In a pipe wrench the hook jaw's shank must float between two stops. This spring pushes it outward, away from the mouth, against an equal spring opposite.

Distances are from the shank's inner edge, centred, toward the mouth; x runs along the shank toward the grip; mm.

- Shank edge: thread grooves 3.6 wide at 5 pitch; rocks 3° toward the spring and 2.5° away, about x = 9.8, 11.5 beyond the edge.
- Channel floor: distance 4.4, width 13.4, corner radius 2.
- At the front a fixed jaw closes the space at x = −44.8. Behind it a recess 8 wide reaches x = −41.6 at distance 6, and x = −38.2 at distance 11.3. The jaw's tongue starts at distance 12.4.
- A nut turns behind x = 1.1.
- The spring goes in from the front, before the fixed jaw, and must stay when the shank is out.
- Total force, centred: 15 to 30 N.
- Oil, water and grit; 50,000 a year.

The fixed jaw goes on after the spring, so it can do the fastening. The front end of the strip turns down into the recess and hooks back under the seat. Once the jaw is on, the hook cannot leave, with or without the shank.

The rear end is left free. It rests on the channel floor and curls up at its tip, so it slides as the strip flattens and does not dig in. It ends short of the nut.

Two knees, at x = −29 and −8, carry the shank with about 20 N between them, to be tested. They are 21 mm apart, so the pair resists rocking, and the flat between them bridges the thread grooves.

Made to the shape that it has when fitted, with the shank centred, the strip would not press at all, 15 N short of the least force. So the model shows the free shape, for the die, with the knees bent further: by 8° at x = −29 and by 7° at x = −8, which makes them 25° and 44°.

The knees' rounding and 0.07 mm of air under the curl leave 7.8° and 5.7° of this to press, or 0.136 and 0.100 rad. The strip's EI is 206 000 × 11 × 0.4³ / 12 = 12 100 N mm². Its two legs and the 20 mm between them share the bending, so the moments M₁ and M₂ at the knees follow from 11.3 M₁ + 3.4 M₂ = 0.136 EI and 3.4 M₁ + 9.2 M₂ = 0.100 EI: 119 and 87 N mm. Over levers of 14.4 and 6.4 mm to the floor that makes 8 + 14 = 22 N. Where the knees lie over thread grooves, the shank bears further in and about 16 N is left. Bending them by only 6° and 4.5° would give 14 N at best, still short.

Hard spring steel strip, 0.4 mm thick and 11 mm wide, fits the shallow channel; the front hook is 7 mm wide to enter the 8 mm recess. It is blanked and bent in a progressive die with 1.6 mm inside radii, then tumbled and oiled.

The model, in CadQuery:

```python
"""Heel spring, free, as the die bends it; when fitted, the shank presses its knees flatter."""

import math

import cadquery as cq

CHANNEL_FROM = -52
LEAF_T, LEAF_W, LEAF_BEND_R, TAB_W = 0.4, 11, 1.6, 7
KNEES = [(-29, LEAF_T / 2), (-8, LEAF_T / 2)]
HEEL_LINE = [(-39.7, 11.3), (-43.2, 9.6), (-43.5, 4.7), *KNEES, (-2.4, 4.35), (-0.9, 3.8)]  # as fitted; hooks in behind the heel jaw
HEEL_FREE = (8, 7)  # degrees by which the knees are bent further when free
HEEL_WIDE = (-38.5, -4.4)  # when free; -39 and -4 as fitted
wide = HEEL_WIDE


def turned(point, knee, degrees):
    """Turn a point of the line about a knee."""
    angle = math.radians(degrees)
    x, y = point[0] - knee[0], point[1] - knee[1]
    return cq.Vector(
        knee[0] + x * math.cos(angle) - y * math.sin(angle),
        knee[1] + x * math.sin(angle) + y * math.cos(angle),
    )


def left_of(direction):
    return cq.Vector(-direction.y, direction.x)


def draw_left_side(profile, points):
    """Draw the leaf's left face along points, with rounded bends."""
    radius = LEAF_BEND_R + LEAF_T / 2  # at mid-thickness
    for a, p, b in zip(points, points[1:], points[2:]):
        u, v = (p - a).normalized(), (b - p).normalized()
        turn = math.copysign(1, u.cross(v).z)
        inward = (v - u).normalized()
        centre = p + inward * (2 * radius / (u + v).Length)
        reach = turn * radius - LEAF_T / 2
        start = centre - left_of(u) * reach
        middle = centre - inward * (turn * reach)
        end = centre - left_of(v) * reach
        profile = profile.lineTo(start.x, start.y).threePointArc(
            (middle.x, middle.y), (end.x, end.y)
        )
    tip = points[-1] + left_of((points[-1] - points[-2]).normalized()) * (LEAF_T / 2)
    return profile.lineTo(tip.x, tip.y)


# both ends are bent away from the shank, each about its knee
line = [turned(p, KNEES[0], -HEEL_FREE[0]) for p in HEEL_LINE[:4]]
line += [turned(p, KNEES[1], HEEL_FREE[1]) for p in HEEL_LINE[4:]]

first = line[0] + left_of((line[1] - line[0]).normalized()) * (LEAF_T / 2)
profile = cq.Workplane("XY").moveTo(first.x, first.y)
profile = draw_left_side(profile, line)

# back along the other face
back = line[::-1]
corner = back[0] + left_of((back[1] - back[0]).normalized()) * (LEAF_T / 2)
profile = draw_left_side(profile.lineTo(corner.x, corner.y), back)
leaf = profile.close().extrude(LEAF_W / 2, both=True)

outline = (
    cq.Workplane("XY")
    .box(2 * abs(CHANNEL_FROM), 4 * LEAF_W, TAB_W)
    .union(
        cq.Workplane("XY")
        .box(wide[1] - wide[0], 1.5 * LEAF_W, LEAF_W)  # stops short of the narrow hook
        .translate((sum(wide) / 2, 0, 0))
    )
)

result = leaf.intersect(outline)
```
